Along each upper side of a glazed kiosk's welded frame runs a rail that carries the roof and the ends of four ceiling bearers, about 250 N in all. Measured back from the rear face of the front post, where it starts, it reaches the cabinet's rear corner at 1,506.5 mm and meets there a rear rail 50 mm wide and 40 mm high; the bearers, 20 mm wide and 40 mm high, butt against its inner face at 203.5, 548.5, 868.5 and 1,298.5 mm, and the roof's M4 screws come down 25 mm in from the outer face at 153 and 1,353 mm. Ceiling and roof leave 40 mm of height, the frame is painted after welding, and 200 a year are needed, half for each side.

The rail continues the rear rail's section, so it is a tube 50 by 40 mm, sawn from S235 that welds to its neighbours. A 1.5 mm wall is enough: 250 N spread over 1,506 mm gives 47 N m, and 47,000 / 3,300 mm³ is 14 MPa.

The rear end is cut at 45°, so that the corner closes without an open tube end. The front end is square and butts against the post. The post's outer face lies 19.5 mm further in than the rail's, so the inner 30.5 mm of the end meet the post and are welded to it; the outer 19.5 mm stay open, hidden behind the fascia where it wraps round the kiosk's corner.

Thin walls hold no useful thread, so the roof screws go into M4 rivet nuts in 6 mm holes. These holes run through both the upper and the lower wall. Turned over, the same rail then fits the other side of the kiosk, and one drilling jig serves all 200.

The part in CadQuery (millimetres):

```python
"""Top side rail, along x: its rear end at +x, its outer face at +y. x counts from the middle of its length, 753.25 behind the front post."""

import math
import cadquery as cq


def both(size, middle=0):
    return middle - size, middle + size


def tube(length, wide, high, wall):
    """A rectangular hollow section along x."""
    outer = cq.Workplane("XY").box(length, wide, high).edges("|X").fillet(2 * wall)
    inner = cq.Workplane("XY").box(2 * length, wide - 2 * wall, high - 2 * wall).edges("|X").fillet(wall)
    return outer.cut(inner)


def mitre(bar, end, wide):
    """Cuts a bar along x at 45 degrees; its +y side keeps the length."""
    way = math.copysign(1, end)
    corner = (
        cq.Workplane("XY")
        .polyline([(end + way, wide / 2 + 1), (end - way * (wide + 1), -wide / 2 - 1), (end + way, -wide / 2 - 1)])
        .close()
        .extrude(200, both=True)
    )
    return bar.cut(corner)


RIVET_NUTS = {4: (6, 8.7, 4.5, 4.7), 5: (7, 9.8, 5.5, 5.6), 8: (11, 12.9, 8, 9)}  # hole, length as set, thread, neck


FRAME_BACK = 1578
FASCIA_T = 1.5
TUBE = 40
THIN_WALL = 1.5
POST = 70
RING_WIDE = 50
POST_BACK = FASCIA_T + POST
SIDE_RING_LENGTH = FRAME_BACK - POST_BACK
ROOF_SCREW_YS = both(600, POST_BACK + SIDE_RING_LENGTH / 2)


def make_top_side_rail():
    bar = tube(SIDE_RING_LENGTH, RING_WIDE, TUBE, THIN_WALL)
    bar = mitre(bar, SIDE_RING_LENGTH / 2, RING_WIDE)
    rivet_holes = (
        cq.Workplane("XY")
        .pushPoints([(y - POST_BACK - SIDE_RING_LENGTH / 2, 0) for y in ROOF_SCREW_YS])
        .circle(RIVET_NUTS[4][0] / 2)
        .extrude(TUBE, both=True)
    )
    return bar.cut(rivet_holes)


result = make_top_side_rail()
```
